- Front plate of the vertical slide that carries an engraving spindle on a stone machine.
- Datum: its top edge and upright middle line; heights count down.
- Behind it stand two steel bars, 60 wide and 40 deep, centred 85 mm to each side. They run from 15 to 830 mm down, and are joined to it for good and faced afterwards. Each has a 16 mm hole through it for oil lines, 68 mm from the middle line and 135 mm down. Behind them sit four guide blocks with M8 threads at 65 and 105 mm to each side, 30, 70, 370 and 410 mm down.
- The ball nut's bracket has M8 threads 41 mm to each side, 42 and 68 mm down.
- A splash apron stands on M5 pillars 97 mm to each side, 288 and 505 mm down.
- A steel carrier for the spindle, 230 mm wide, continues from the lower edge.
- Also to carry: two small oil distributors, with M4 screws 28 and 76 mm to each side, 15 mm down; a hose fork, with M5 screws 36 and 80 mm to the left, 390 mm down; and a bellows frame on the top edge, with M5 screws 85 mm to each side, 9 mm from the plate's back.
- The column's walls are 260 mm apart.
- Load: 200 N at the bit, 1,083 mm down.
- 40 a year, wet.

The bit pushes 693 mm below the lower blocks, which are 340 mm from the upper ones, so the upper pair sees 200 x 693 / 340 = 408 N. That is little. Stiffness and flat seats matter more than strength.

The plate is welded to steel bars and to the carrier, so it is S235, milled from flat bar to 250 x 525 x 24 mm. The width leaves 5 mm to each wall, and the length just takes in the lower apron pillars. The bars' seats are faced after welding, when the heat has done its work.

All block and bracket screws go in from the front, through M8 counterbores 9 mm deep that leave 15 mm under the heads. Two 16 mm holes, 68 mm to each side and 135 mm down, lead the oil lines through to the blocks and the nut. The small fixings are blind M4 and M5 threads.

CAD program (build123d, mm):

```python
"""Spindle slide. z = 0 is its top edge, and heights down are negative; its front faces -y, and y = 0 lies 173 mm behind its back."""

from collections import namedtuple
from build123d import *

DOWN = (0, 0, -1)
BACK = (0, 1, 0)


def pair(half, middle=0):
    return (middle - half, middle + half)


def grid(xs, ys, zs):
    xs, ys, zs = (v if isinstance(v, (list, tuple)) else [v] for v in (xs, ys, zs))
    return [(x, y, z) for x in xs for y in ys for z in zs]


def shifted(points, way, by):
    return [tuple(Vector(p) + Vector(way) * by) for p in points]


PLATE = 24
PITCH = {3: 0.5, 4: 0.7, 5: 0.8, 6: 1, 8: 1.25, 10: 1.5, 12: 1.75, 16: 2, 20: 2.5}
CLEARANCE = {3: 3.4, 4: 4.5, 5: 5.5, 6: 6.6, 8: 9, 10: 11, 12: 13.5, 16: 17.5}
COUNTERBORE = {5: (10, 5.5), 6: (11, 7), 8: (14, 9), 10: (18, 11)}
BLOCK_H = 45
BLOCK_HOLES = 20
FORK_HOLES = grid(pair(22), 0, 0)
OILER_PITCH = 12
PAD_T = 19  # rail pads on the machine's beam, behind the column
OIL_WAY_D = 16
Column = namedtuple("Column", "name x side seat top cheek_y hood bellows slide_w slide_l drop range rail blocks rib")
SPINDLE = Column("Spindle", 440, -1, 260, 1062, -204, 264, 256, 250, 525, 480, (-120, 335), 1050, (-50, -390), 830)
SEAT_BACK = -PAD_T - BLOCK_H
SEAT_FRONT = SEAT_BACK - PLATE
GUIDE_XS = pair(85)  # middle lines of the bars and the guide blocks
GUIDE_HOLE_XS = [v for x in GUIDE_XS for v in pair(BLOCK_HOLES, x)]
RISER = 40
SLIDE_BACK = SEAT_FRONT - BLOCK_H - RISER
SLIDE_FRONT = SLIDE_BACK - PLATE
NUT_Z = -30
NUT_BRACKET_HOLES = grid(pair(41), SLIDE_FRONT, (NUT_Z - 12, NUT_Z - 38))
Z_FRAME_HOLES = grid(pair(85), -182, 0)
SPINDLE_FORK = (-58, SLIDE_FRONT, -390)
APRON_HOLES = grid(pair(97), SLIDE_FRONT, (-288, -505))
OILERS = grid(pair(52), SLIDE_FRONT, -15)
OIL_HOLES = grid(pair(68), SLIDE_FRONT, -135)
ON_FOOT = (Align.CENTER, Align.CENTER, Align.MIN)
CUT = Mode.SUBTRACT


def facing(point, way):
    return Plane(origin=point, z_dir=way).location


def slab(xs, ys, zs, mode=Mode.ADD):
    with Locations((min(xs), min(ys), min(zs))):
        Box(*(max(v) - min(v) for v in (xs, ys, zs)), align=Align.MIN, mode=mode)


def boss(points, way, d, length, mode=Mode.ADD):
    with Locations(*[facing(p, way) for p in points]):
        Cylinder(d / 2, length, align=ON_FOOT, mode=mode)


def drill(points, way, d, depth):
    boss(points, way, d, depth, CUT)


def clear(points, way, screw, depth):
    drill(points, way, CLEARANCE[screw], depth)


def counterbore(points, way, screw, depth):
    clear(points, way, screw, depth)
    drill(points, way, *COUNTERBORE[screw])


def tap(points, way, screw, depth):
    """A blind thread, drilled three pitches deeper."""
    drill(points, way, screw, depth)
    drill(points, way, round(screw - PITCH[screw] + 0.01, 1), depth + 3 * PITCH[screw])


def oiler_holes(outlets):
    return grid(pair((outlets + 1) * OILER_PITCH / 2), 0, 0)


def z_block_holes(column):
    return grid(GUIDE_HOLE_XS, SLIDE_FRONT, [v for z in column.blocks for v in pair(BLOCK_HOLES, z)])


def slide(column):
    with BuildPart() as plate:
        slab(pair(column.slide_w / 2), (SLIDE_FRONT, SLIDE_BACK), (-column.slide_l, 0))
        counterbore(z_block_holes(column) + NUT_BRACKET_HOLES, BACK, 8, PLATE)
        tap(Z_FRAME_HOLES, DOWN, 5, 12)
        tap([p for at in OILERS for p in shifted(oiler_holes(3), at, 1)], BACK, 4, 10)
        drill(OIL_HOLES, BACK, OIL_WAY_D, PLATE)
    return plate.part


with BuildPart() as plate:
    add(slide(SPINDLE))
    tap(APRON_HOLES + shifted(FORK_HOLES, SPINDLE_FORK, 1), BACK, 5, 12)

result = plate.part
```
